- The lead of a hobby servo leaves through this piece. It must keep a pull or a bend from reaching the solder joints inside.
- Lead: three round cores of 1.2 mm, side by side, 3.6 x 1.2 in all.
- Wall: 1.1 mm thick, with a notch 2.4 mm high, 5.4 wide at its floor and 5.65 at the seam. The other shell closes the notch on top.
- Datum: the lead's centre, 1.2 mm under that seam.
- Inside the wall: a pocket 7.4 mm wide and 0.8 mm deep, with its floor level with the notch's. Behind it the shell is open, so the piece may stand out of the pocket.
- Outside: up to 8 mm from the wall.
- It is slid along the lead to the wall before the shells close.
- Outdoor use from -10 to 60 °C; 100,000 a year.

The shells can do the gripping if the piece is soft and slightly too tall. The neck is 2.8 mm high in a 2.4 mm notch, so closing the case squeezes it onto the cores without a clip or glue. TPE gives way for this and moulds quickly.

A 7.5 x 3.7 mm collar outside and a 7.0 mm keeper inside hold the wall between them, so a pull either way meets a shoulder. The keeper's underside is level with the notch's floor, to sit on the pocket's floor.

Outside, a boot tapers from 6 x 3 to 4.6 x 2 mm over 3.9 mm. It gets more flexible toward its tip and spreads the lead's bend. The slot for the cores is 3.6 x 1.2 mm at the tip and widens inward by 0.5° a side, so that the mould's slide draws out toward the keeper.

The part in CadQuery (millimetres):

```python
"""Grommet. The lead runs along x; the collar's back lies at x = 0."""

import math
import cadquery as cq

LOW_SEAM = 5.4
FINE_DRAFT = 0.5
LEAD_Z, CORE_D = 4.2, 1.2
COLLAR_W, COLLAR_H, COLLAR_T, COLLAR_R = 7.5, 3.7, 1.3, 0.25
BOOT_ROOT, BOOT_TIP, BOOT_L = (6.0, 3.0), (4.6, 2.0), 3.9
NECK_W, NECK_L, KEEPER_W, KEEPER_T = 5.4, 1.2, 7.0, 1.0
NOTCH_H = 2 * (LOW_SEAM - LEAD_Z)
NECK_H = NOTCH_H + 0.4  # the shells squeeze the neck onto the lead, which relieves the solder joints


def lean(height, angle):
    return height * math.tan(math.radians(angle))


def rounded_rect(width, height, radius):
    return cq.Sketch().rect(width, height).vertices().fillet(radius)


def lead_passage(start, end):
    """The grommet's slot for the three cores; it is tightest at the tip."""
    spread = 2 * lean(start + COLLAR_T + BOOT_L, FINE_DRAFT)
    profile = rounded_rect(3 * CORE_D + spread, CORE_D + spread, CORE_D / 2 - 0.1)
    return (
        cq.Workplane(cq.Plane(origin=(start, 0, 0), xDir=(0, 1, 0), normal=(-1, 0, 0)))
        .placeSketch(profile)
        .extrude(start - end + 1, taper=FINE_DRAFT)  # runs out past the tip
    )


collar = (
    cq.Workplane("XY", origin=(-COLLAR_T, 0, 0))
    .box(COLLAR_T, COLLAR_W, COLLAR_H, centered=(False, True, True))
    .edges("not >X")
    .fillet(COLLAR_R)
)
boot = (
    cq.Workplane("YZ", origin=(-COLLAR_T, 0, 0))
    .placeSketch(
        rounded_rect(*BOOT_ROOT, 0.3),
        rounded_rect(*BOOT_TIP, 0.3).moved(cq.Location((0, 0, -BOOT_L))),
    )
    .loft(ruled=True)
)
neck = cq.Workplane("XY").box(NECK_L, NECK_W, NECK_H, centered=(False, True, True))
# keeper behind the wall
keeper = cq.Workplane("XY", origin=(NECK_L, 0, -NOTCH_H / 2)).box(
    KEEPER_T, KEEPER_W, (NOTCH_H + COLLAR_H) / 2, centered=(False, True, False)
)

result = (
    collar.union(boot)
    .union(neck)
    .union(keeper)
    .cut(lead_passage(NECK_L + KEEPER_T, -COLLAR_T - BOOT_L))
)
```
